- Seat for the slewing ring of a truck's spraying boom; it also ends the slew.
- Datum: the slew axis. Angles run anticlockwise from straight ahead, seen from above.
- Below: a welded drum, 720 outside, 12 mm wall.
- Above: the ring's fixed race, 560 bore, with 18 M20 bolts on a 630 circle that reach 25 mm below its face.
- A dog turns with the boom. It is 130 wide, spans radii 225 to 268, and hangs to 25 mm below the race. It points to 0° and 270° at the two ends of travel and must be stopped 3° beyond each.
- A 30 mm switch post stands at 315° on a 490 circle.
- Keep a 400 mm round way free in the middle for pipe and hoses.
- Loads: 132 kNm tilting; 32 kNm slew torque against the stop.
- 60 a year.

Tilting puts 4 x 132 / (18 x 0.63) = 47 kN on the worst ring bolt. A 25 mm S355 plate gives each M20 a thread of 1.25 diameters, so the bolts need no nuts inside the drum. 
The ring needs a seat flat to about 0.2 mm; rolled plate welded to a drum can be out by 1 mm or more, and the race would bind and wear. A plate cut at its final 25 mm would have nothing to spare for facing. So the plate is cut from 30 mm, by flame where the laser stops at 25. Once all welding on drum and frame is done, its top is faced to leave 25 mm, and only then are the bolt holes drilled and tapped.

Its outside is 744 mm, 12 more than the drum on every side, which leaves a ledge for the weld.

The stop is part of the same plate. A 550 mm opening lets the dog swing past, and a tongue is left standing in it, centred on 315°. Half the 90° dead sector, less the dog's half width of 16.1° and the 3° overrun, leaves 25.9° each side. The dog strikes at about 234 mm radius with 137 kN. The tongue's root is 248 mm long, so the shear is 22 MPa.

The tongue ends at 205 mm radius and keeps a 410 mm way free. A 30.2 mm hole in it locates the switch post. A flame cuts too roughly for that fit, so the hole is drilled after facing, along with the bolt holes. The program draws the plate as finished, faced and with all these holes. The post is welded in last, as it would stand in the facing cutter's way; its small weld lies on the tongue, clear of the race.

CAD program (build123d, mm):

```python
"""Pedestal top."""

import math
from build123d import *

PAD_T = 25
DRUM_R = 360
INNER_BOLTS = 630
RING_BOLTS = 18
DOG_R = 225
DOG_W = 130
LIMIT_CIRCLE = 490
STANDOFF_D = 30
SLEW_RANGE = [0, 270]
TONGUE_AT = SLEW_RANGE[1] / 2 + 180


def ring(circle, count, start=0, u=0, v=0):
    """A bolt circle about (u, v)."""
    turns = [math.radians(start + 360 * k / count) for k in range(count)]
    return [(u + circle / 2 * math.cos(t), v + circle / 2 * math.sin(t)) for t in turns]


def joined(corners):
    """A face from corners, each a list of one point or of the three points of its arc."""
    edges = []
    for here, after in zip(corners, corners[1:] + corners[:1]):
        if len(here) == 3:
            edges.append(Edge.make_three_point_arc(*here))
        if (after[0] - here[-1]).length > 1e-6:
            edges.append(Edge.make_line(here[-1], after[0]))
    face = Face(Wire(edges))
    return face if face.normal_at().Z > 0 else -face


def outline(*points):
    """A face through corners (x, y) or (x, y, radius)."""
    corners = []
    for before, (x, y, *radius), after in zip(points[-1:] + points, points, points[1:] + points[:1]):
        here = Vector(x, y)
        if not radius or not radius[0]:
            corners.append([here])
            continue
        back, on = (Vector(*before[:2]) - here).normalized(), (Vector(*after[:2]) - here).normalized()
        half = math.acos(back.dot(on)) / 2
        leg, crown = radius[0] / math.tan(half), radius[0] / math.sin(half) - radius[0]
        corners.append([here + back * leg, here + (back + on).normalized() * crown, here + on * leg])
    return joined(corners)


def disc(d):
    return Face(Wire.make_circle(d / 2))


def plate(shape, thickness, holes=None, windows=()):
    """A flat piece: its outline, less windows and holes {diameter: spots}, raised from z = 0."""
    with BuildPart() as piece:
        with BuildSketch():
            add(shape)
            if windows:
                add(windows, mode=Mode.SUBTRACT)
            for d, spots in (holes or {}).items():
                with Locations(*spots):
                    Circle(d / 2, mode=Mode.SUBTRACT)
        extrude(amount=thickness)
    return piece.part


half = (360 - SLEW_RANGE[1]) / 2 - math.degrees(math.atan2(DOG_W / 2, DOG_R)) - 3
tongue = outline((0, 0), *[ring(800, 1, TONGUE_AT + s * half)[0] for s in (-1, 1)]) - disc(2 * DOG_R - 40)

# As finished: cut from 30 plate without the round holes, then faced to PAD_T and drilled after all welding on drum and frame
result = plate(disc(2 * DRUM_R + 24), PAD_T, {20: ring(INNER_BOLTS, RING_BOLTS), STANDOFF_D + 0.2: ring(LIMIT_CIRCLE, 1, TONGUE_AT)}, [disc(550) - tongue])
```
